We need the spring latch that locks a fan module in its bay and lets go under a thumb. Datum in mm: module centre line, x inward, y left, z up; everything here is on the right.
- Carrier wall: y = −22.5 to −21.9. Two 2.5 rivets at x = 8, z = ±4.2 fix the latch inside it. An opening 11.2 high lets it out ahead of x = 3.4. Other parts begin at z = ±9.1.
- Bay wall: inner face y = −22.8, with a window 18 high from x = −13.8 to −5.8. The module may shift 0.3 sideways.
- Front box: side at y = −20, from x = −15.5 inward, its front corner rounded to 1.3; it limits the travel.
- A moulded thumb tab slips on the outer end and must lock there. The thumb presses at x = −32, y = −15.

Sliding in must work the latch by itself. Release force 3 to 10 N; holding load 60 N. Indoor air. Quantity: 60,000 a year.

One strip does the work of pivot, spring and hook: 301 stainless, full hard, 0.5 mm, from a progressive die. All its bends have a 2 mm inside radius, because hard strip takes no tighter.

The arm is 10 mm wide to pass the opening; the root widens to 17 mm between its neighbours. With the thumb 36 mm from the narrow root, the hooks clear the window at 5.2 N, or 6.6 N with the module hard right. The arm meets the box at about 8 N, with 6 × 8 × 36 / (10 × 0.5²) = 690 MPa at the root, below a yield near 960.

Two wings curl out 40° from the arm's edges and stand 1.5 mm proud of the carrier. Their outer ends are square, to hold. Their inner ends slope, so the bay's edge pushes them in. The slopes start at the arm's edges, where the bends begin and the wings stand 0 mm proud. With the module hard right no clearance is left: slopes that started at 60% of the bend would leave a square step 0.17 mm proud for the bay's edge to meet, and the module could jam on its way in.

Beyond the box the strip steps in to the tab's plane and widens to 13 mm. A sprung barb 3 mm wide, cut from its middle, locks the tab.

The model, in CadQuery:

```python
"""Latch leaf."""

from math import atan2, copysign, cos, radians, sin, tan
import cadquery as cq

NEAR, FAR = -1, 1  # the latch is on the near wall
T = 0.6
HALF_W = 22.5
WALL_IN = HALF_W - T
RIVET_HOLE = 2.6
RIVET_X = {NEAR: 8, FAR: 4}
LEAF_RIVET_Z = 4.2
LEAF_RIVETS = [(RIVET_X[NEAR], z) for z in (LEAF_RIVET_Z, -LEAF_RIVET_Z)]
LEAF_T, LEAF_W, ROOT_W = 0.5, 10, 17
LEAF_R = 2  # hard strip takes no tighter bend
LEAF_STEP_X, LEAF_KNEE_X, LEAF_END_Y, LEAF_END_X = (3, 0.8), (-18.5, -21.3), -14.85, -38.5
ROOT_X, BLADE_X, BLADE_W = (3.8, 12), -23, 13
CATCH_X, CATCH_TIP, CATCH_BEND, CATCH_FLAT = (-13.5, -7.5), 1, 40, 1.6  # the catches stand 1.5 out of the wall and draw back 1.7
BARB_X, BARB_L, BARB_W, BARB_RISE, BARB_GAP = -36.5, 10, 3, 8, 0.8  # the strip is full hard


def sheet(points, t, r):
    """The section of a sheet t thick whose middle follows the points, bent to an inside radius r."""
    middle = [cq.Vector(*p) for p in points]
    first = (middle[1] - middle[0]).normalized()
    section = cq.Workplane("XY").moveTo(middle[0].x + first.y * t / 2, middle[0].y - first.x * t / 2)
    # Up the left side of the middle line, then back along the other
    for path in (middle, middle[::-1]):
        ways = [(b - a).normalized() for a, b in zip(path, path[1:])]
        lefts = [cq.Vector(-w.y, w.x, 0) for w in ways]
        start, end = path[0] + lefts[0] * (t / 2), path[-1] + lefts[-1] * (t / 2)
        section = section.lineTo(start.x, start.y)
        for corner, u, v, m, n in zip(path[1:], ways, ways[1:], lefts, lefts[1:]):
            turn = atan2(u.x * v.y - u.y * v.x, u.dot(v))
            bend = copysign(r + t / 2, turn)
            centre = corner - u * (bend * tan(turn / 2)) + m * bend
            a, b, c = (centre - d * (bend - t / 2) for d in (m, (m + n).normalized(), n))
            section = section.lineTo(a.x, a.y).threePointArc((b.x, b.y), (c.x, c.y))
        section = section.lineTo(end.x, end.y)
    return section.close()


ROOT_Y, ARM_Y = LEAF_T / 2 - WALL_IN, LEAF_T / 2 - HALF_W
LEAF = [(ROOT_X[1], ROOT_Y), (LEAF_STEP_X[0], ROOT_Y), (LEAF_STEP_X[1], ARM_Y), (LEAF_KNEE_X[0], ARM_Y), (LEAF_KNEE_X[1], LEAF_END_Y), (LEAF_END_X, LEAF_END_Y)]
LEAF_EDGE = [(ROOT_X[1], ROOT_W / 2), (ROOT_X[0], ROOT_W / 2), (ROOT_X[0], LEAF_W / 2), (BLADE_X, LEAF_W / 2), (BLADE_X, BLADE_W / 2),
             (LEAF_END_X + 1, BLADE_W / 2), (LEAF_END_X, BLADE_W / 2 - 1)]
CATCH_ARC = radians(CATCH_BEND) * (LEAF_R + LEAF_T / 2)
BARB = [(BARB_X - 1, LEAF_END_Y), (BARB_X, LEAF_END_Y), (BARB_X + BARB_L * cos(radians(BARB_RISE)), LEAF_END_Y + BARB_L * sin(radians(BARB_RISE)))]


def catch():
    """A wing curled out from the leaf's upper edge: a ramp toward the bay, a square face toward the thumb tab."""
    full, run = CATCH_X[1] - CATCH_X[0], CATCH_ARC + CATCH_FLAT
    wing = cq.Workplane("XY")
    # The ramp starts with the bend, flush with the carrier, so the bay's edge meets no step
    for stations in ([(i / 4, 0) for i in range(5)], [(1, 0), (1, CATCH_FLAT)]):
        sections = []
        for share, beyond in stations:
            gone = (share * CATCH_ARC + beyond) / run
            place = cq.Location((CATCH_X[0], -HALF_W - LEAF_R, LEAF_W / 2), (1, 0, 0), share * CATCH_BEND) * cq.Location((0, LEAF_R, beyond))
            outline = cq.Workplane("XY").rect(full - gone * (full - CATCH_TIP), LEAF_T, centered=False).val()
            sections.append(outline.moved(place))
        wing = wing.union(cq.Workplane(obj=cq.Solid.makeLoft(sections)))
    return wing


edge = cq.Workplane("XZ").polyline([(ROOT_X[1], 0), *LEAF_EDGE, (LEAF_END_X, 0)]).close().extrude(HALF_W)
leaf = sheet(LEAF, LEAF_T, LEAF_R).extrude(ROOT_W / 2).intersect(edge).union(catch())
leaf = leaf.mirror("XY", union=True)

# Sprung barb that keeps the tab on
reach = BARB_W / 2 + BARB_GAP
slot = cq.Workplane("XY", origin=(BARB_X - BARB_GAP, LEAF_END_Y, 0)).box(BARB_L + 2 * BARB_GAP, 2, 2 * reach, centered=(False, True, True))
leaf = leaf.cut(slot).union(sheet(BARB, LEAF_T, LEAF_R).extrude(BARB_W / 2, both=True))

result = (
    leaf.copyWorkplane(cq.Workplane("XZ", origin=(0, NEAR * HALF_W, 0)))
    .pushPoints(LEAF_RIVETS)
    .hole(RIVET_HOLE, 2)
)
```
